Background: a toy train's axle comes in two halves, pushed through the chassis from opposite sides and pressed together for good. If they part, a child can swallow a wheel. This is the receiving half.

- The other half is a steel pin, 29.3 mm from under its head to its tip. It ends in a knurled spigot 3 to 3.06 mm across and 8.5 mm long, whose last 1 mm tapers to 2.3 mm.
- Pressed home, the axle measures 50.6 mm between the undersides of its heads.
- The chassis hole is 4.2 mm across.
- The wheel turns on this half. It has a 4.5 mm bore and an outer recess 7 mm across and 3.2 mm deep.
- A 90 N pull on the wheel may not open the joint.
- 120,000 a year; saliva and damp.

A permanent grip between steel and steel does not depend on the wood. The sleeve has a bore of 2.9 mm, nominally 0.1 mm smaller than the spigot. I estimate that the joint holds about 490 N, to be tested.

The bore is 8 mm deep, 0.5 mm less than the spigot's length, so the pin stops on the bore's floor and not at its own shoulder. That fixes the axle's length, and the shank follows: 50.6 - 29.3 + 8 = 29.3 mm. At 4 mm across it floats in the chassis and leaves a 0.55 mm wall around the bore. A 0.2 mm chamfer eases the mouth through the holes.

The head is 6.1 mm across, 0.8 mm a side more than the wheel's bore, and 2.7 mm high, so it fits the recess. It is domed, with no edge to scratch.

At this number, cold heading from low-carbon steel forms head and bore without cutting. Barrel nickel plating keeps off rust.

The part in CadQuery (millimetres):

```python
"""Axle sleeve."""

import cadquery as cq

WHEEL_W = 12
RECESS_DEPTH = 3.2
END_PLAY = 0.7
WASHER_T = 0.8
HEAD_D, HEAD_H, HEAD_RIM, HEAD_FILLET = 6.1, 2.7, 0.5, 0.2
AXLE_D = 4
AXLE_CHAMFER = 0.2
SLEEVE_BORE, SLEEVE_DEPTH = 2.9, 8
CHASSIS_W = 30
HEAD_OUT = WASHER_T + END_PLAY + WHEEL_W - RECESS_DEPTH
SHANK_L = HEAD_OUT + (CHASSIS_W + SLEEVE_DEPTH) / 2
SLEEVE_END = [(0, SLEEVE_DEPTH), (SLEEVE_BORE / 2, SLEEVE_DEPTH), (SLEEVE_BORE / 2, 0), (AXLE_D / 2 - AXLE_CHAMFER, 0),
              (AXLE_D / 2, AXLE_CHAMFER)]

# radius of the domed head, level at its crown
dome_h = HEAD_H - HEAD_RIM
dome_r = ((HEAD_D / 2) ** 2 + dome_h ** 2) / (2 * dome_h)

result = (
    cq.Workplane("XZ")
    .polyline([(0, HEAD_H), *[(r, z - SHANK_L) for r, z in SLEEVE_END],
               (AXLE_D / 2, 0), (HEAD_D / 2, 0), (HEAD_D / 2, HEAD_RIM)])
    .radiusArc((0, HEAD_H), -dome_r)
    .close()
    .revolve(360, (0, 0), (0, 1))
    .edges("%CIRCLE")
    .filter(lambda e: abs(e.Center().z) < 1e-4)
    .fillet(HEAD_FILLET)
)
```
